Air-driven muscle that bends and straightens one finger's knuckle in a therapy glove. It lies on the back of the hand; the wearer's knuckle is the hinge, 22 mm below the middle of its axis.

- Held at each end in a 13.1 mm eye through a 1 mm steel leg. With the knuckle bent 28° the eyes are 31 mm apart along the axis; straight, 20 mm; at the full 60°, 42.5 mm.
- Beyond each eye it is bonded airtight to an ABS barb: 11.7 mm, 4.3 mm long, ending at a shoulder 5.4 mm from the eye's near face.
- Neighbouring fingers' units lie 19.5 mm away.
- Closing: 0.24 N m near straight at +110 kPa. Opening: 0.14 N m at -60 kPa, to 5° from straight. Relief at 120 kPa.
- It should stop the knuckle as it comes straight.
- Hundreds of strokes a day; 32,000 pieces a year.

Neighbours at 19.5 mm allow crests of 18 mm. With roots of 12.4 mm the mean diameter at mid-wall is 14.6 mm, or 167 mm². At 110 kPa and 22 mm from the hinge that makes 0.40 N m, and 0.22 N m at -60 kPa, which leaves some for bending the folds.

The material is polyurethane of 80 Shore A, 0.6 mm thick. It is injection moulded over a core and blown off it, the bore stretching by half. It is moulded at the 28° bend, 31 mm long, so it is squeezed or stretched by only about 11 mm either way.

Ten folds have lands of 1.2 mm at the crests and 0.8 mm at the roots. Nine full root lands lie between the crests and half a one at each eye, so the folds shut at 10 x 1.2 + 9 x 0.8 + 2 x 0.4 = 20 mm. That stops the knuckle as it comes straight, with the eyes 20 mm apart.

The necks are 13.2 mm outside with 1 mm walls, and 5.4 mm long to reach the barb's shoulder. A 14.6 mm bead buttons each behind its eye and holds it while the bond sets.

The model, in CadQuery:

```python
"""Knuckle bellows."""

import math
import cadquery as cq

CREST_D, BORE_D, NECK_D, NECK_L = 18, 11.2, 13.2, 5.4  # the bore stretches by half at most to come off its core
BEAD_D, BEAD_L = 14.6, 3
KNUCKLE_ARC = (31, 28)  # length and bend of the span over this joint
COUNT, WALL, CREST_LAND, ROOT_LAND = 10, 0.6, 1.2, 0.8  # the lands make the folds shut as their joint comes straight
CLIP_T = 1
COUPLER_PLAY = 0.1
Y = cq.Vector(0, 1, 0)


def arc_radius(arc):
    return arc[0] / math.radians(arc[1])


def bead(leg):
    """The rounded rib that holds a neck behind a leg so thick: (step, radius)."""
    rise = (BEAD_D - NECK_D) / 2
    return [(leg + COUPLER_PLAY + BEAD_L * run, NECK_D / 2 + rise * share) for run, share in ((0, 0), (0.05, 0.75), (0.35, 1), (0.7, 0.75), (1, 0))]


def fold_outline(length, inset):
    """The span's outside, or with inset its inside: (place along the axis, step square to the section there, radius)."""
    pitch, root, crest = (length - ROOT_LAND) / COUNT, BORE_D / 2 + WALL - inset, CREST_D / 2 - inset
    neck, slope = root if inset else NECK_D / 2, (pitch - CREST_LAND - ROOT_LAND) / (2 * (crest - root))
    flank = inset * (math.hypot(1, slope) - slope)
    lag = inset * (1 - slope / math.hypot(1, slope)) * pitch / (2 * (crest - root))  # keeps the wall even on the inside of the bend
    foot, top = ROOT_LAND / 2 + flank + lag, CREST_LAND / 2 - flank - lag
    fold = ((-lag, foot, root), (pitch / 2 - lag, -top, crest), (pitch / 2 + lag, top, crest), (pitch + lag, -foot, root))
    points = [(ROOT_LAND / 2 + k * pitch + at, step, radius) for k in range(COUNT) for at, step, radius in fold]
    end = [(NECK_L, neck)] if inset else [*bead(CLIP_T), (NECK_L, neck)]
    return [
        *[(0, -step, radius) for step, radius in end[::-1]],
        (0, 0, neck),
        (0, foot - lag, neck),
        *points[1:-1],
        (length, lag - foot, neck),
        (length, 0, neck),
        *[(length, step, radius) for step, radius in end],
    ]


def span_path(arc):
    """The curve from eye to eye."""
    radius, bend = arc_radius(arc), math.radians(arc[1])
    end = cq.Vector(radius * math.sin(bend), 0, radius * (math.cos(bend) - 1))
    heading = cq.Vector(math.cos(bend), 0, -math.sin(bend))
    lead = end.Length / 3
    return cq.Edge.makeBezier([cq.Vector(0, 0, 0), cq.Vector(lead, 0, 0), end - heading * lead, end])


def bellows_form(arc, inset):
    """The outside of a span of folds, or with inset its air room."""
    path, circles = span_path(arc), []
    length = path.Length()
    for s, step, radius in fold_outline(length, inset):
        place, heading = path.positionAt(s / length), path.tangentAt(s / length)
        section = cq.Plane(origin=place + heading * step, xDir=Y.cross(heading), normal=heading)
        circles.append(cq.Workplane(section).circle(radius).val())
    return cq.Workplane(obj=cq.Solid.makeLoft(circles, True))


def make_bellows(arc):
    """The span of folds that drives one joint. Each neck is buttoned through a clip's eye by its bead, and solvent-bonded to a coupler or nipple."""
    return bellows_form(arc, 0).cut(bellows_form(arc, WALL))


result = make_bellows(KNUCKLE_ARC)
```
